This is the middle of a servo's case, which carries the drive. Measure x from the middle toward the motor end, z up from the base. All axes are upright at y = 0.
- Covers meet it at z 6.4 and 24.4; the body passes a 41 x 20.5 mm cut-out.
- Motor, from below: x 10.1, face z 20.4, 17 mm can, 4.5 mm pilot, one 1.6 mm hole 5.5 mm outward; its 3.7 mm pinion reaches z 24.3.
- Pins, 1.5 mm: x 1.1 from z 20.6; x 10.1 from z 25.1.
- Gear at x 1.1, 15.5 mm across, z 22.5 to 23.7, meshes with the motor; its underside has a hollow round the pin, 8 mm across and 0.4 mm deep.
- Gear at x 10.1: 7.8 mm hollow, hub down to z 27.5.
- Bearing, 6 mm bore, x -9.9, z 26 to 28.5, 140 N; a potentiometer's 3 mm shaft passes through it.
- Potentiometer: 10 mm square under z 20.4, ear screw at x -2.8.
- Case screws, 2 mm: x ±17.9, y ±7.65.
- Rubber lead bush: x -20.4, z 7.7, 3 mm high.
- 100,000 a year.

Everything is located from one 1.8 mm deck, so one moulding sets all the axes. I use polycarbonate, which hardly swells in damp air. It is cored from both ends, with walls of about 1.25 mm.

The second pin stands right above the motor pinion. A bridge carries it, cut away on the side where the first gear meshes. The bridge is 7 mm across at its foot, inside the 7.8 mm hollow. The pilot hole is 4.51 mm, so the motor enters with its pinion on. A peg in its one hole takes the torque and fixes its polarity, and a partition beside the can gives glue a surface.

The bearing sits on a hollow spigot. Ribs on three sides brace it up to z 25; the gear fills the fourth. At 140 N the spigot then sees about 16 MPa, against 36 MPa if it stood free from the deck.

Pins get full round seats over 2 mm deep and only 0.01 mm tight, because polycarbonate cracks under lasting tension.

CAD program (build123d, mm):

```python
"""Middle case."""

from math import radians, tan
from build123d import *

LENGTH = 40.5
WIDTH = 20
CORNER = 1.8
SEAM_LOW, BAND_TOP, SEAM_HIGH, BAND = 6.4, 11.5, 24.4, 0.15
WALL, DRAFT, INSIDE_R = 1.25, 0.6, 0.35
LIP_HEIGHT, LIP_INSET, LIP_PLAY, LIP_LEAD_IN = 0.6, 0.7, 0.1, 8  # stepped lips at both seams
SCREW_X, SCREW_Y = 17.9, 7.65
SCREWS = [(i * SCREW_X, j * SCREW_Y) for i in (-1, 1) for j in (-1, 1)]
SCREW_CLEAR = 2.2
POST_R = 2.16
MOTOR_PINION, WHEEL_1 = (0.3, 10, 0.2), (0.3, 50, -0.2)
OUTPUT_X = -9.9
CENTRE_X = OUTPUT_X + 11
MOTOR_X = CENTRE_X + WHEEL_1[0] * (WHEEL_1[1] + MOTOR_PINION[1]) / 2
DECK_UNDER = 20.4
DECK_TOP = 22.2
END_PLAY = 0.1
GEAR_1_Z = 22.5
DISH_1 = 0.4
OUTPUT_Z = 26
BRIDGE_UNDER, BRIDGE_TOP, BRIDGE_R, BRIDGE_NOSE, BRIDGE_CUT = 24.6, 27.4, 3.5, 2, 1
PIN_D = 1.5
PIN_BOSS = 4
CENTRE_PIN_Z = 20.6
END_PIN_Z = 25.1
DECK_BOSS_TOP = GEAR_1_Z + DISH_1 - END_PLAY
PUSH_FIT = 0.01
SLIP_FIT = 0.01
SEAT_PLAY = 0.1
BEARING_BORE = 6
BEARING_WIDTH = 2.5
COLLAR_D = 6.7
MOTOR_D = 17
MOTOR_PILOT = 4.5
CAN = 0.7
PEG_X = 5.5
PEG_D = 1.5
PARTITION = 1.3
PARTITION_Z = 14.5
PARTITION_ROOT = 0.4
GLUE_GAP = 0.12
SCREW_WAIST = 16
DECK_RIB = 1.25
POT_SIDE = 10
POT_HEIGHT = 4.7
POT_BUSH = 4
POT_SHAFT = 3
POT_EAR_X = 7.1
POT_EAR_THICK = 1.2
POT_SCREW = (1.7, 5)
POT_BOSS, POT_PILOT, POT_RIB_HEIGHT, DECK_RIB_HEIGHT = 3.7, 1.45, 2.5, 2.8
POT_UNDER = DECK_UNDER - POT_HEIGHT
LEAD_Z = 7.7
BUSH_X = -LENGTH / 2 - BAND
NOTCH_WIDTH = 6.6
NOTCH_FLARE = 0.4
NOTCH_HEIGHT = 2 * (LEAD_Z - SEAM_LOW)
NECK_LENGTH = 1.5


def level(z):
    return Plane.XY.offset(z)


def outline(z, inset=0.0):
    """The case's plan at height z, drawn in by inset."""
    with BuildSketch(level(z)) as plan:
        RectangleRounded(LENGTH - 2 * inset, WIDTH - 2 * inset, max(CORNER - inset, 0.4))
    return plan.sketch


def discs(z, d, *places):
    """Circles of diameter d at height z."""
    with BuildSketch(level(z)) as plan:
        with Locations(*(places or [(0, 0)])):
            Circle(d / 2)
    return plan.sketch


def section(points, x=0.0):
    """A half section as (r, z) corners, about the upright axis through x."""
    with BuildSketch(Plane.XZ) as half:
        Polygon(*[(x + r, z) for r, z in points], align=None)
    return half.sketch


def upright(x):
    return Axis((x, 0, 0), (0, 0, 1))


def socket(mouth, floor, d, x=0.0, lead_in=0.2):
    """Half section of a round seat with a lead-in, from its mouth to its floor."""
    way = 1 if floor > mouth else -1
    return section([(0, mouth), (d / 2 + lead_in, mouth), (d / 2, mouth + way * lead_in * 1.5), (d / 2, floor), (0, floor)], x)


def pinion_room():
    """Half section of the motor's pilot hole and of the hollow under the bridge."""
    r = (MOTOR_PILOT + SLIP_FIT) / 2
    return section([(0, DECK_UNDER), (r + 0.3, DECK_UNDER), (r, DECK_UNDER + 0.3), (r, DECK_TOP), (BRIDGE_NOSE + 0.1, BRIDGE_UNDER), (0, BRIDGE_UNDER)], MOTOR_X)


def notch(z, x=BUSH_X, squeeze=0.0, beyond=0.5):
    """The plan of the cable bush's notch at height z. It flares outward, so that the flush bush can't be pushed in."""
    half = (NOTCH_WIDTH + squeeze) / 2
    flare = NOTCH_FLARE / NECK_LENGTH
    with BuildSketch(level(z)) as plan:
        with Locations((x, 0)):
            outer, inner = half + NOTCH_FLARE + flare * beyond, half - flare * beyond
            Polygon((-beyond, -outer), (NECK_LENGTH + beyond, -inner), (NECK_LENGTH + beyond, inner), (-beyond, outer), align=None)
    return plan.sketch


rebate_top, lip_top = SEAM_LOW + LIP_HEIGHT, SEAM_HIGH + LIP_HEIGHT
boss_top, spigot_r = OUTPUT_Z + BEARING_WIDTH, (BEARING_BORE + PUSH_FIT) / 2
with BuildPart() as case:
    # skin: the wall, and the band that stands a little proud of it
    extrude(outline(BAND_TOP, -BAND), SEAM_LOW - BAND_TOP, taper=DRAFT)
    extrude(outline(BAND_TOP), SEAM_HIGH - BAND_TOP, taper=DRAFT)
    extrude(outline(SEAM_HIGH, LIP_INSET + LIP_PLAY), LIP_HEIGHT, taper=LIP_LEAD_IN)
    # gear well over the deck, the motor's room under it, and the notch for the cable bush
    with BuildPart(mode=Mode.SUBTRACT) as well:
        extrude(outline(lip_top, WALL + 0.15), DECK_TOP - lip_top, taper=DRAFT)
        fillet(well.edges().group_by(Axis.Z)[0], INSIDE_R)
        extrude(discs(lip_top, 2 * POST_R, *SCREWS), DECK_TOP - lip_top, taper=-DRAFT, mode=Mode.SUBTRACT)
    extrude(outline(SEAM_LOW, LIP_INSET - LIP_PLAY), LIP_HEIGHT, taper=DRAFT, mode=Mode.SUBTRACT)
    with BuildPart(mode=Mode.SUBTRACT) as room:
        extrude(outline(rebate_top, WALL - 0.1), DECK_UNDER - rebate_top, taper=DRAFT)
        fillet(room.edges().group_by(Axis.Z)[-1], INSIDE_R)
        extrude(discs(rebate_top, 2 * POST_R, *SCREWS), DECK_UNDER - rebate_top, taper=-DRAFT, mode=Mode.SUBTRACT)
    extrude(notch(SEAM_LOW), NOTCH_HEIGHT, taper=DRAFT, mode=Mode.SUBTRACT)
    # a peg that takes the motor's torque and keys its polarity, and the partition that it is glued to, which also backs the centre pin's socket
    extrude(discs(DECK_UNDER, PEG_D, (MOTOR_X + PEG_X, 0)), -CAN, taper=5)
    with BuildSketch(Plane.XZ):
        face, lean = MOTOR_X - MOTOR_D / 2 - GLUE_GAP, (DECK_UNDER - PARTITION_Z) * tan(radians(DRAFT))
        Polygon((face - PARTITION, DECK_UNDER), (face - PARTITION + lean, PARTITION_Z), (face - lean, PARTITION_Z),
                (face, DECK_UNDER - PARTITION_ROOT), (face + PARTITION_ROOT, DECK_UNDER), align=None)
    extrude(amount=(WIDTH - WALL) / 2, both=True)
    # ribs that clock the potentiometer, and its screw boss
    with BuildSketch(level(DECK_UNDER)):
        with Locations((OUTPUT_X, 0)):
            with PolarLocations((POT_SIDE + DECK_RIB) / 2 + SEAT_PLAY, 2, start_angle=180, angular_range=180):
                Rectangle(DECK_RIB, 0.7 * POT_SIDE)
    extrude(amount=-POT_RIB_HEIGHT, taper=DRAFT)
    ear_x, ear_top = OUTPUT_X + POT_EAR_X, POT_UNDER + POT_EAR_THICK
    extrude(discs(DECK_UNDER, POT_BOSS, (ear_x, 0)), ear_top - DECK_UNDER, taper=DRAFT)
    revolve(socket(ear_top, POT_UNDER + POT_SCREW[1] + 0.5, POT_PILOT, ear_x), upright(ear_x), mode=Mode.SUBTRACT)
    # boss for the lower bearing, braced by ribs and bored for the potentiometer
    with BuildSketch(level(DECK_TOP)):
        with Locations((OUTPUT_X, 0)):
            Rectangle(DECK_RIB, WIDTH - 2 * WALL)
            Rectangle(LENGTH / 2 - WALL + OUTPUT_X, DECK_RIB, align=(Align.MAX, Align.CENTER))
    extrude(amount=DECK_RIB_HEIGHT, taper=DRAFT)
    with BuildSketch(level(DECK_TOP + DECK_RIB_HEIGHT)):  # three steps on the ribs carry the inner ring
        with Locations((OUTPUT_X, 0)):
            with PolarLocations(0, 3, start_angle=90, angular_range=270):
                Rectangle(COLLAR_D / 2 + 0.1, DECK_RIB - 0.1, align=(Align.MIN, Align.CENTER))
    extrude(amount=OUTPUT_Z - DECK_TOP - DECK_RIB_HEIGHT)
    revolve(section([(0, DECK_TOP), (spigot_r + 0.04, DECK_TOP), (spigot_r, OUTPUT_Z), (spigot_r, boss_top - 0.3), (spigot_r - 0.2, boss_top), (0, boss_top)], OUTPUT_X), upright(OUTPUT_X))
    bush_r, bore_r = (POT_BUSH + SEAT_PLAY) / 2, POT_SHAFT / 2 + 0.15
    revolve(section([(0, DECK_UNDER), (bush_r + 0.3, DECK_UNDER), (bush_r, DECK_UNDER + 0.3), (bush_r, DECK_TOP - 0.2), (bore_r + 0.07, DECK_TOP + 0.2), (bore_r, boss_top), (0, boss_top)], OUTPUT_X), upright(OUTPUT_X), mode=Mode.SUBTRACT)
    # bridge over the motor pinion, open toward gear 1
    with BuildSketch(level(DECK_TOP)):
        with Locations((MOTOR_X, 0)):
            Circle(BRIDGE_R)
        with Locations((MOTOR_X - BRIDGE_CUT, 0)):
            Rectangle(2 * BRIDGE_R, 3 * BRIDGE_R, align=(Align.MAX, Align.CENTER), mode=Mode.SUBTRACT)
    extrude(amount=BRIDGE_TOP - DECK_TOP, taper=DRAFT)
    extrude(discs(BRIDGE_UNDER, 2 * BRIDGE_NOSE, (MOTOR_X, 0)), BRIDGE_TOP - BRIDGE_UNDER, taper=DRAFT)
    revolve(pinion_room(), upright(MOTOR_X), mode=Mode.SUBTRACT)
    # pin sockets
    extrude(discs(DECK_TOP, PIN_BOSS, (CENTRE_X, 0)), DECK_BOSS_TOP - DECK_TOP, taper=10)
    for x, mouth, floor in ((CENTRE_X, DECK_BOSS_TOP, CENTRE_PIN_Z), (MOTOR_X, BRIDGE_TOP, END_PIN_Z)):
        revolve(socket(mouth, floor, PIN_D - PUSH_FIT, x, lead_in=0.1), upright(x), mode=Mode.SUBTRACT)
    # screw holes, cored from both ends
    for end in (rebate_top, lip_top):
        extrude(discs(SCREW_WAIST, SCREW_CLEAR, *SCREWS), end - SCREW_WAIST, taper=-0.5, mode=Mode.SUBTRACT)

result = case.part
```
